- The straight length between a robot's shoulder and elbow.
- A metal ring closes each end. Each has a plug 85.7 mm across and 25 long that enters the tube, and a flat shoulder round it, 102 mm across. The tube may use any part of that shoulder.
- The shoulders stand 235 mm apart.
- Four long M5 screws, on a 72 mm circle inside, pull the rings together with about 43 kN in all.
- Bending: 250 N m in steady work, 650 N m at peak. The joints at the ends must not open.
- The load hangs up to 0.7 m beyond the tube, and its sag counts.
- Coolant mist and knocks; 120 a year.

Sag settles the wall. At 102 x 8 mm, 250 N m turns one end against the other by 250,000 x 235 / (69,000 x 2.63 million) = 0.0003 rad, about 0.2 mm at the load. A 4 mm wall on the same plugs would sag 2.3 times as much, so the tube takes the shoulder's full width.

Drawn 6061 tube comes in this form; it has to be sawn a little long, turned flat and square at both ends to 235 mm, and painted on the outside only. The screws shorten it by just 18 x 235 / 69,000 = 0.06 mm, so a sawn end could leave part of the joint unpressed. The 86 mm bore leaves 0.15 mm round each plug for a bond.

The screws press the section of 2,360 mm² with 18 MPa. The 650 N m peak pulls one side with 12.6 MPa, so both ends stay in compression. No hole is drilled in the tube: the rings carry all the threads.

The part in CadQuery (millimetres):

```python
"""Upper arm tube."""

import cadquery as cq

UPPER_ARM = dict(d=102, wall=8, length=420)
BAND = 6  # bright band at each tube's far end
MEDIUM = dict(seam=7)
UPPER = dict(neck_z=88)
ELBOW = dict(reach=84)

start = MEDIUM["seam"]
end = UPPER_ARM["length"] - UPPER["neck_z"] - ELBOW["reach"] - BAND


def tube_outline(t):
    """A drawn tube. A ring is bonded into each end, and four tie screws from ring to ring keep it in compression under any load."""
    return cq.Workplane("XY").circle(t["d"] / 2).circle(t["d"] / 2 - t["wall"])


result = tube_outline(UPPER_ARM).extrude(end - start)
```
